When a wall printer's heads are purged, UV ink runs from nozzles that face sideways, and a cap screwed over them has to catch it. Design the absorbent insert for that cap. The recess measures 46.6 × 116.6 mm with 2 mm corners and is 10 mm deep from the plane of the nozzles; the head faces together cover 42 × 112 mm. Nothing may touch the nozzles. The cap hangs upright both in use and when stowed, so the ink must not run out. One goes into each of 200 machines a year.

An upright cap cannot hold a pool, so the ink has to soak into something: a block of open-cell foam, with pores of 0.25 mm or finer.

It measures 46 × 116 mm, which drops into the recess with 0.3 mm to spare on each side and reaches 2 mm past the head faces all round. Ink that spurts from any nozzle therefore lands on foam. Ink that only oozes out would miss a flat pad: it runs down the head faces, behind the 2 mm gap, to the cap's lower rim, which has no seal, and can leak out there. So the pad has a lip along each end, 1.5 mm thick and 2.5 mm high, which reaches 0.5 mm past the plane of the nozzles. The lips press lightly on the plate around the heads, soak up what runs down and pass it on to the rest of the foam; they stay 0.5 mm clear of the head faces, and with one at each end the cap can go on either way up. The corners are square, and the foam gives way by 0.4 mm in the recess's 2 mm corners.

Thickness is a trade between volume and distance. At 8 mm the pad stands 2 mm clear of the nozzles and fills the rest of the depth, 46 × 116 × 8 = 43 ml of foam. Upright, it does not keep that much ink: with 30 mN/m and 1.05 g/ml, pores of 0.25 mm hold ink 4 × 0.030 / (1050 × 9.81 × 0.00025) = 0.047 m high, so at most 46 × 47 × 8 = 17 ml stays in. The pad must be changed before more than that has been purged. Its back is flat, so it can be glued to the recess's floor, midway between the end walls.

It is cut side-on from sheet 46 mm thick by water jet, lips and all, which needs no die for 200 pieces.

The model, in CadQuery:

```python
"""Cap pad. Soaks up the purged ink, 2 clear of the nozzles; a lip at each end catches what runs down the head faces."""

import cadquery as cq

BOX_WALL = 3
NOZZLE_CAP = (52, 142, 13)
CAP_PAD = (46, 116, 8)
CAP_LIP = (1.5, 0.5)  # thickness, and reach past the nozzles' plane, which the plate presses back

floor = NOZZLE_CAP[2] - BOX_WALL
pad = (
    cq.Workplane("XY")
    .workplane(offset=floor - CAP_PAD[2])
    .rect(CAP_PAD[0], CAP_PAD[1])
    .extrude(CAP_PAD[2])
)
lips = (
    cq.Workplane("XY")
    .workplane(offset=-CAP_LIP[1])
    .pushPoints([(0, s * (CAP_PAD[1] - CAP_LIP[0]) / 2) for s in (-1, 1)])
    .rect(CAP_PAD[0], CAP_LIP[0])
    .extrude(floor - CAP_PAD[2] + CAP_LIP[1])
)

result = pad.union(lips)
```
